One side of a four-wheeled rover swings on this shaft, which also turns a gear in the body. All places are measured outward from the rover's centre plane.

- Gear: 12 mm bore from 15 to 32, vertical 4 mm cross pin at 27
- Inner bearing, 12 x 24 x 6: from 38.5 to 44.5, to be held from its outboard side
- Stop collar: 14 mm bore from 85 to 93, vertical 4 mm pin at 89
- Outer bearing, same size: from 98 to 104, with a 0.5 mm shim and 0.1 mm play on its inboard side
- Wheel frame: 12 mm bore from 107, horizontal 4 mm pin at 113.5

The shaft must stay between 5 and 130. The wheels push up with 55 N at 207; 15 N m can act between frame and collar, which then presses down with 1.3 kN. It works in dust, low mass matters, and four are needed yearly.

The stop collar's cross hole is the weakest place. Between the bearings, 59.5 mm apart, the collar's push and the wheels' load bend the shaft there with 12,450 + 4,650 = 17,100 N mm. The 14 mm section keeps about 144 mm³ beside the hole, so this gives 119 MPa before local peaks. At the outer hole, 15 N m gives 15,000 / 243 = 62 MPa of torsion. 7075-T6 carries both, and the shaft weighs about 45 g where steel would weigh about 126.

It is turned from 15.875 mm bar, which stays at full size between 48.5 and 84.5. Both ends are 12 mm for gear, bearings and wheel frame. A 14 mm step begins at 44.5 and shuts in the inner bearing. Another carries the stop collar and ends at 97.4, where the shim sits.

The shaft runs from 14 to 127, inside its limits. Three 4 mm cross holes take the pins, the outermost at right angles to the others.

The part in FreeCAD (millimetres):

```python
"""Half shaft, drawn on end: Z runs outward from the rover's centre plane and Y is up, so holes along FORE are the vertical ones."""

import FreeCAD as App
import Part
from FreeCAD import Vector

RIGHT = Vector(-1, 0, 0)
FORE = Vector(0, -1, 0)
END_PLAY = 0.1
BLOCK_X = 125
SHIM_T = 0.5
ROCKER_PIN = 11.5
ROCKER_BEARING = (12, 24, 6)  # 6901-2RS, clearance C3 for its tight seat
GEAR_PIN_X = 27
CASE_L = 89
HALF_SHAFT, SHAFT_BAR, COLLAR_D = (14, 127), 15.875, 14
STOP_X = 89
STOP_T = 8
PIVOT_SEAT = 10
HALF_W = 94


def half_section(points):
    """Radius and height of each corner of a turned piece."""
    corners = [Vector(x, 0, z) for x, z in points]
    return Part.Face(Part.makePolygon(corners + corners[:1]))


def drill(shape, holes):
    return shape.cut([Part.makeCylinder(d / 2, depth + 0.6, at - along * 0.6, along) for at, along, d, depth in holes])


PIVOT_BEARING_X = HALF_W + PIVOT_SEAT - ROCKER_BEARING[2]
COLLAR = (CASE_L / 2, PIVOT_BEARING_X - SHIM_T - END_PLAY)
SHAFT_BODY = (COLLAR[0] + 4, STOP_X - STOP_T / 2 - 0.5)
HALF_SHAFT_HOLES = [(Vector(0, 6, GEAR_PIN_X), FORE, 4, 13), (Vector(6, 0, BLOCK_X - ROCKER_PIN), RIGHT, 4, 13),
                    (Vector(0, COLLAR_D / 2, STOP_X), FORE, 4, COLLAR_D + 1)]

r, (inner, outer) = ROCKER_BEARING[0] / 2, HALF_SHAFT
profile = half_section([(0, inner), (r - 0.5, inner), (r, inner + 0.5), (r, COLLAR[0]), (COLLAR_D / 2, COLLAR[0]), (COLLAR_D / 2, SHAFT_BODY[0]),
                        *((SHAFT_BAR / 2, z) for z in SHAFT_BODY), (COLLAR_D / 2, SHAFT_BODY[1]), (COLLAR_D / 2, COLLAR[1]),
                        (r, COLLAR[1]), (r, outer - 0.5), (r - 0.5, outer), (0, outer)])
shaft = profile.revolve(Vector(0, 0, 0), Vector(0, 0, 1), 360)
shaft = drill(shaft, HALF_SHAFT_HOLES)

result = shaft.removeSplitter()
Part.show(result)
```
